- Closes the service opening in the round housing of a rotary milling table. The motor is drawn out through it.
- Datum: the housing's foot and vertical axis; angles from the opening's middle.
- The housing is 850 mm across outside, with a 2.66 mm wall.
- The opening spans 23° each way and runs from 32 to 246 mm up.
- Four M5 threads in the wall stand at 24.35° each way, 32 and 246 mm up.
- It must keep out dust and chips, but not water, and one person should take it off with a hand tool.
- No load beyond a kick.
- 100 a year.

A cover that lies outside the wall needs no frame and no close fit in the opening. It is laser-cut from 1.9 mm S235 sheet and rolled to an inner radius of 425 mm, so it hugs the housing.

It laps the opening by 20 mm on all four sides, which makes it 254 mm high and about 380 mm round the curve. That lap keeps chips out without a seal.

Four 5.5 mm holes match the threads. They stand 10 mm outside the opening's side edges, in the middle of the lap. The curve stiffens the sheet, so four screws at the corners are enough, and a hexagon key takes the hatch off.

CAD program (CadQuery, mm):

```python
"""Table hatch. Z is the housing's axis, with its foot at 0; the opening's middle lies 45 degrees from X."""

import math
import cadquery as cq


def polar(r, angle):
    return r * math.cos(math.radians(angle)), r * math.sin(math.radians(angle))


def grid(dx, dy, x=0, y=0):
    return [(x + i * dx / 2, y + j * dy / 2) for i, j in ((-1, -1), (1, -1), (1, 1), (-1, 1))]


def radial(r, angle, z):
    """The plane that touches a cylinder about Z from outside."""
    return cq.Plane(origin=(*polar(r, angle), z), xDir=(*polar(1, angle + 90), 0), normal=(*polar(1, angle), 0))


CLEAR = {3: 3.4, 4: 4.5, 5: 5.5, 6: 6.6, 8: 9, 10: 11, 12: 13.5, 16: 17.5, 20: 22, 24: 25}
TABLE_R = 425
HATCH_AT = 45
HATCH_SPAN = 46
HATCH_Z = (32, 246)
HATCH_LAP = 20
HATCH_T = 1.9


def sector(corners, middle, span):
    """Revolves corners (radius, height) about Z, through so many degrees round a direction."""
    return (
        cq.Workplane("XZ")
        .polyline(corners)
        .close()
        .revolve(span, (0, 0, 0), (0, 1, 0))
        .rotate((0, 0, 0), (0, 0, 1), middle - span / 2)
    )


SHELL_GAP = 0.6


def rolled_shell(r, t, z0, z1, seam, span=360):
    return sector(grid(t, z1 - z0, r + t / 2, (z0 + z1) / 2), seam + span / 2, span - math.degrees(SHELL_GAP / r))


HATCH_EDGE = math.degrees(HATCH_LAP / TABLE_R)
HATCH_SPOTS = grid(HATCH_SPAN + HATCH_EDGE, HATCH_Z[1] - HATCH_Z[0], HATCH_AT, sum(HATCH_Z) / 2)  # direction, height

hatch = rolled_shell(
    TABLE_R,
    HATCH_T,
    HATCH_Z[0] - HATCH_LAP,
    HATCH_Z[1] + HATCH_LAP,
    HATCH_AT - HATCH_SPAN / 2 - HATCH_EDGE,
    HATCH_SPAN + 2 * HATCH_EDGE,
)
for spot in HATCH_SPOTS:
    hatch = hatch.cut(
        cq.Workplane(radial(TABLE_R, *spot)).workplane(offset=-2).circle(CLEAR[5] / 2).extrude(7)
    )

result = hatch
```
